In a spinning reel this hollow gear turns the rotor, with a 3.5 mm spool shaft sliding through it. Distances run forward from the crank axle: a bush of 5.1 mm bore at 4.4 to 8.7, a one-way clutch sleeve from 15.6 to 26 (bore 6.04, with flats 5.26 apart from 21), a 6 mm ball bearing to 31, the rotor's hub to 37 with the same flats, and a 3 mm thick M6 x 0.5 nut. A 31-tooth zinc face gear drives it 5.1 to 5.3 times as fast, with teeth 11.8 to 14.2 mm from the crank axle, which passes 7 mm above; their tips stand 3.3 mm and their roots 4.8 mm to the left of the pinion's axis, seen from behind, and they slant to suit a left-hand helix. It carries 0.48 N m, greased, and 100,000 a year are needed.

The teeth must be small, yet leave a wall round a 3.6 mm bore. Six straight teeth of module 0.8 would have their roots at the bore. At 45° the root diameter grows to 5.6 mm and leaves 1 mm.

Brass runs well against zinc and steel and cuts quickly. The blank is turned and bored, two flats 5.2 mm apart are milled, and the teeth are hobbed. A 5.5 mm neck ahead of them is thinner than the roots, so the hob runs out freely.

The front end of the teeth is a shoulder. The nut clamps rotor, bearing ring and clutch sleeve against it in one stack, and the flats carry the torque. The rear journal is 5 mm, which leaves 0.7 mm of wall.

The part in FreeCAD (millimetres):

```python
"""Pinion."""

import FreeCAD as App
import Part
from FreeCAD import Vector
from math import acos, atan, cos, degrees, pi, radians, sin, tan

PINION_TEETH, PINION_MODULE, PINION_SHIFT, PINION_HELIX = 6, 0.8, 0.5, -45
PINION_D, PINION_BORE, PINION_FLATS, JOURNAL_D, NECK_D = 6, 3.6, 5.2, 5, 5.5
JOURNAL_F = 4.5
TEETH_F = 8.8
SLEEVE_F = 15.6
NECK_F = 18.6
FLATS_F = 20.5
PINION_F = 40.5


def polar(r, angle):
    return Vector(r * cos(radians(angle)), r * sin(radians(angle)), 0)


def post(d, start, end):
    """A round post or hole along z."""
    return Part.makeCylinder(d / 2, end - start, Vector(0, 0, start))


def involute(module, teeth, shift=0, helix=0, backlash=0.08):
    """The cross-section of a 20 degree gear, with a tooth on +x."""
    pitch_r = module * teeth / 2 / cos(radians(helix))
    pressure = atan(tan(radians(20)) / cos(radians(helix)))
    root, tip = pitch_r + module * (shift - 1.25), pitch_r + module * (shift + 1)

    def half(r):
        roll = acos(min(pitch_r * cos(pressure) / r, 1))
        return degrees((pi / 2 + 2 * shift * tan(radians(20))) / teeth - backlash / 2 / pitch_r + tan(pressure) - pressure - tan(roll) + roll)

    middle = (root + tip) / 2
    pitch = 360 / teeth
    edges = []
    for angle in (k * pitch for k in range(teeth)):
        points = [
            polar(root, angle - half(root)),
            polar(middle, angle - half(middle)),
            polar(tip, angle - half(tip)),
            polar(tip, angle),
            polar(tip, angle + half(tip)),
            polar(middle, angle + half(middle)),
            polar(root, angle + half(root)),
            polar(root, angle + pitch / 2),
            polar(root, angle + pitch - half(root)),
        ]
        edges += [Part.Arc(*points[i:i + 3]).toShape() for i in (0, 2, 4, 6)]
    return Part.Wire(edges)


def make_pinion():
    """The hob runs out in its neck; its nose has an M6 x 0.5 thread."""
    pitch_r = PINION_MODULE * PINION_TEETH / 2 / cos(radians(PINION_HELIX))
    length = SLEEVE_F - TEETH_F
    lead = 2 * pi * pitch_r / tan(radians(abs(PINION_HELIX)))
    sweep = Part.BRepOffsetAPI.MakePipeShell(Part.Wire(Part.makeLine(Vector(0, 0, 0), Vector(0, 0, length))))
    sweep.setAuxiliarySpine(Part.makeHelix(lead, length, 1, 0, PINION_HELIX < 0), True, 0)
    sweep.add(involute(PINION_MODULE, PINION_TEETH, PINION_SHIFT, PINION_HELIX, 0))
    sweep.build()
    sweep.makeSolid()
    teeth = sweep.shape().translated(Vector(0, 0, TEETH_F))

    nose = post(PINION_D, NECK_F, PINION_F)
    nose = nose.makeChamfer(0.3, [e for e in nose.Edges if e.BoundBox.ZMin > PINION_F - 0.01])
    width = PINION_D - PINION_FLATS
    for x in (-PINION_D / 2, PINION_D / 2):
        corner = Vector(x - width / 2, -PINION_D / 2, FLATS_F)
        nose = nose.cut(Part.makeBox(width, PINION_D, PINION_F - FLATS_F, corner))

    return (
        teeth
        .fuse(post(JOURNAL_D, JOURNAL_F, TEETH_F))
        .fuse(post(NECK_D, SLEEVE_F, NECK_F))
        .fuse(nose)
        .cut(post(PINION_BORE, JOURNAL_F, PINION_F))
    )


result = make_pinion()
Part.show(result)
```
